- Front half of a small table's top, and the cover of the storage below it.
- Datum: the hinge pin line, 2.5 mm above the top face and over the middle of the joint with a fixed rear board.
- That board is 25 mm thick, 486 mm wide and 254 mm deep; both must form one level top.
- Two bought surface hinges, centred 160 mm either side of the middle. Each leaf has holes 22 mm either side of the hinge's centre and 13 mm from the pin line, for 3 x 16 mm screws.
- Shut, it rests on two level wall tops, 417 mm apart inside and 469 mm outside.
- A divider's front face is 236 mm in front of the pin line; fingers lift the lid from beyond it.
- Open, it lies upside down on the rear board and serves as a table.
- Lifting effort: at most 10 N.
- Load: 225 N spread when shut, 450 N when folded back.
- Quantity 300 a year, for heated rooms.

Lifting effort is half the lid's weight, so weight decides. In pine, 486 x 254 x 25 mm weighs about 15 N and needs 7.6 N at the edge.

The grain runs from wall to wall. Under 225 N the board bends to about 0.4 MPa, and it swells forwards, away from the hinges. It reaches 18 mm past the divider, which gives the fingers their grip.

The hinge edge stays square and stands 0.6 mm from the pin line, for a narrow joint. The other three edges are routed from both faces, 10 mm above and 6 mm below, with 12 mm corners. The underside is finished as well, as it becomes the table when folded back. There the lid rests on its far edge and its hinges.

The hinge pilots are 2 mm wide and 16 mm deep, leaving 9 mm of wood below.

The part in CadQuery (millimetres):

```python
"""Lid, shut: the origin is on the top face, 2.5 mm below the hinge pin line, and Y points forwards."""

import cadquery as cq

BOARD = 25
TOP_WIDTH, TOP_DEPTH, TOP_CORNER, TOP_GAP = 486, 254, 12, 1.2
TOP_ROUND, UNDER_ROUND = 10, 6
HINGE_X = 160
LEAF_HOLES = [(-22, 13), (22, 13)]
HINGE_SCREW = 16
HINGE_PILOT_D = 2
HINGE_HOLES = [(hinge + x, y) for hinge in (HINGE_X, -HINGE_X) for x, y in LEAF_HOLES]


board = (
    cq.Workplane("XY", origin=(0, TOP_GAP / 2, -BOARD))
    .box(TOP_WIDTH, TOP_DEPTH, BOARD, centered=(True, False, False))
    .edges("|Z and >Y")
    .fillet(TOP_CORNER)
)
for face, radius in ((">Z", TOP_ROUND), ("<Z", UNDER_ROUND)):
    board = board.faces(face).edges("not <Y").fillet(radius)
board = (
    board.faces(">Z")
    .workplane(origin=(0, 0, 0))
    .pushPoints(HINGE_HOLES)
    .hole(HINGE_PILOT_D, HINGE_SCREW)
)

result = board
```
